An underwater vehicle's bow ends in a flat aluminium face, 1020 mm wide and 345 high, that meets the cage and the seabed structures. Please cover it with something that takes scrapes and can be changed on deck.

A camera looks out through the middle of the face. From the face's centre, its openings are:
- 364 wide and 219 high at x = 0
- 139 wide and 219 high at x = ±362

The cover must not narrow any of them. M8 threads are provided at (±260, 0), (±445, 145) and (±445, -145). Nothing may stand proud of the cover. It may add up to 20 mm to the vehicle's length. 20 a year, used in seawater to 3000 m.

A scraped cover should be cheap to replace and kind to the cage, so it is HDPE, routed from 12.7 mm sheet. The whole face is covered by one piece, 1020 by 345 mm, with six screws to undo.

Its three windows are 16 mm larger each way than those in the metal: 380 by 235 and, twice, 155 by 235 mm. The plastic thus stands 8 mm back from each metal edge. The screws have 0.5 mm of play around them, so a cover put on off-centre still cannot enter the camera's view.

The uprights between the windows are 94.5 mm wide and take the middle screws. All six holes are countersunk 4.5 mm deep, which leaves 8 mm of plastic under the heads.

The model, in build123d:

```python
"""Bow bar fender."""

from build123d import *

CLEAR = {3: 3.2, 4: 4.5, 6: 6.6, 8: 9, 10: 11, 12: 13.5, 16: 18, 20: 22}
CHIN_Z = 1290
BAFFLE_T = 12.7
BAR_TOP = 1635
BAR_KNEE_X = 510
BAR_H = BAR_TOP - CHIN_Z
BAR_WINDOWS = [(0, 380), (-362, 155), (362, 155)]
BAR_WINDOW_H = 235
BAR_SCREWS = [(s * x, z) for s in (-1, 1) for x, z in ((260, 0), (445, 145), (445, -145))]
BLACK = "black plastic"
UP = (0, 0, 1)
DOWN = (0, 0, -1)
PORT = (1, 0, 0)
AFT = (0, 1, 0)
PX = PORT
PY = AFT
CUT, BASE = Mode.SUBTRACT, (Align.CENTER, Align.CENTER, Align.MIN)
PIECES = {}


def listed(name, entry):
    PIECES[name] = entry
    return lambda function: function


def made(name, material, finish, **more):
    return listed(name, {"folder": name.lower().replace(" ", "_").replace("-", "_"), "material": material, "finish": finish, **more})


def level(points, z):
    return [(x, y, z) for x, y in points]


def outline(*points):
    """Sketch of a polygon; a third number rounds that corner."""
    with BuildSketch(mode=Mode.PRIVATE) as sketch:
        Polygon(*[p[:2] for p in points], align=None)
        for x, y, r in (p for p in points if len(p) == 3):
            fillet(sketch.vertices().sort_by_distance((x, y, 0))[0], r)
    return sketch.sketch


def oblong(x0, x1, y0, y1, r):
    return outline((x0, y0, r), (x1, y0, r), (x1, y1, r), (x0, y1, r))


def prism(sketch, axis, start, end, mode=Mode.ADD):
    """Extrudes a sketch along x (drawn in y, z), y (in x, z) or z (in x, y)."""
    plane, way = {"x": (Plane.YZ.offset(start), PX), "y": (Plane.XZ.offset(-start), PY), "z": (Plane.XY.offset(start), UP)}[axis]
    extrude(plane * sketch, amount=end - start, dir=way, mode=mode)


def block(x0, x1, y0, y1, z0, z1, mode=Mode.ADD):
    with Locations(((x0 + x1) / 2, (y0 + y1) / 2, (z0 + z1) / 2)):
        Box(abs(x1 - x0), abs(y1 - y0), abs(z1 - z0), mode=mode)


def bosses(d, length, points, way=UP, mode=Mode.ADD):
    with Locations(*[Plane(origin=p, z_dir=way).location for p in points]):
        Cylinder(d / 2, length, align=BASE, mode=mode)


def holes(d, depth, points, way=DOWN):
    bosses(d, depth, points, way, CUT)


def sunk_holes(depth, points, way=DOWN):
    """Clearance holes for ISO 10642 M8."""
    holes(CLEAR[8], depth, points, way)
    with Locations(*[Plane(origin=p, z_dir=way).location for p in points]):
        Cone(9, CLEAR[8] / 2, 9 - CLEAR[8] / 2, align=BASE, mode=CUT)


def three_bays(thick, lip):
    block(-BAR_KNEE_X, BAR_KNEE_X, -BAR_H / 2, BAR_H / 2, 0, thick)
    for x, w in BAR_WINDOWS:
        prism(oblong(x - w / 2 + lip, x + w / 2 - lip, lip - BAR_WINDOW_H / 2, BAR_WINDOW_H / 2 - lip, 12), "z", 0, thick, CUT)


@made("Bow bar fender", "HDPE", BLACK)
def make_bow_bar_fender():
    with BuildPart() as part:
        three_bays(BAFFLE_T, 0)
        sunk_holes(BAFFLE_T, level(BAR_SCREWS, BAFFLE_T))
    return part.part


result = make_bow_bar_fender()
```
